The last axis of a robot arm is driven by a motor behind its elbow, and this long shaft carries the torque to a small mitre gear in the wrist: 1 N m at peak, at 2,810 rpm. Take the set screw of the motor coupling as zero. The motor's own shaft ends 9 mm behind it. Three ball bearings with 8 mm bores are centred 10, 346 and 686 mm ahead; the middle one must slide along the shaft during assembly. All three sit in a steel tube, 17 mm outside and 12.2 mm inside, which turns in two bearings of its own, 653 mm apart. The gear, also bored 8 mm, begins at 689 mm, has its set screw at 694 and meets its partner's axis at 711. The coupling's bore for this shaft is 8 mm too. Coupling and gear have 2 mm keyways on the same side, reaching 5.1 mm from the axis. One goes into each of 300 arms a year.

Every bore along the line is 8 mm, so one plain diameter from end to end is simplest, and it lets the bearings pass. The shaft is heat-treated 42CrMo4 bar, faced and centreless ground to 7.98 mm.

At 1 N m it sees 10 MPa. It twists by about 1.2 degrees between the hubs, which the reducer after it makes far smaller. Whirling matters more. With spans of 340 mm on stiff supports, 8 mm of steel whirls near 8,400 rpm, three times the running speed. But the middle bearing sits about halfway along the tube, which bends with the shaft. Over the tube's span of 653 mm the two whirl together near 5,000 rpm, 1.8 times the running speed. The tube's own supports will give somewhat, so that needs a test.

It is 710 mm long. The rear end stops 3 mm short of the motor shaft, and the front one ends 7 mm before the crossing axis, clear of the partner gear.

Two key seats, 6 mm long and 1.2 deep, lie under the set screws. Their 2 mm keys stand 4.8 mm from the axis, and the screws press on them, not on the ground surface.

The part in CadQuery (millimetres):

```python
"""J6 shaft, with Z toward the gear. The set screw of the coupling is at z = -116."""

import cadquery as cq

forearm_length = 685
slide = 0.02  # comes off a shaft that its hubs and bearings slide onto

small_mitre_screw_at = 17
shaft_keys, key_long = {8: (2, 1.2)}, 6  # DIN 6885 key and its seat's depth, by shaft
j6_shaft = (8, 0, -122, 588)
coupling_screws = (-134, -116)
cross_x = -90

cross_along = forearm_length + cross_x
d, _, start, end = j6_shaft

j6_shaft_blank = (
    cq.Workplane("XY", origin=(0, 0, start))
    .circle((d - slide) / 2)
    .extrude(end - start)
    .faces("<Z or >Z")
    .chamfer(0.4)
)

# On the +X side, under the set screw of a hub.
size, deep = shaft_keys[d]
j6_shaft_keys = (
    cq.Workplane("YZ", origin=(d / 2 - deep, 0, 0))
    .pushPoints([(0, coupling_screws[1]), (0, cross_along - small_mitre_screw_at)])
    .rect(size, key_long)
    .extrude(deep + 0.3)
    .edges("|X")
    .fillet(size / 2 - 0.01)
)

result = j6_shaft_blank.cut(j6_shaft_keys)
```
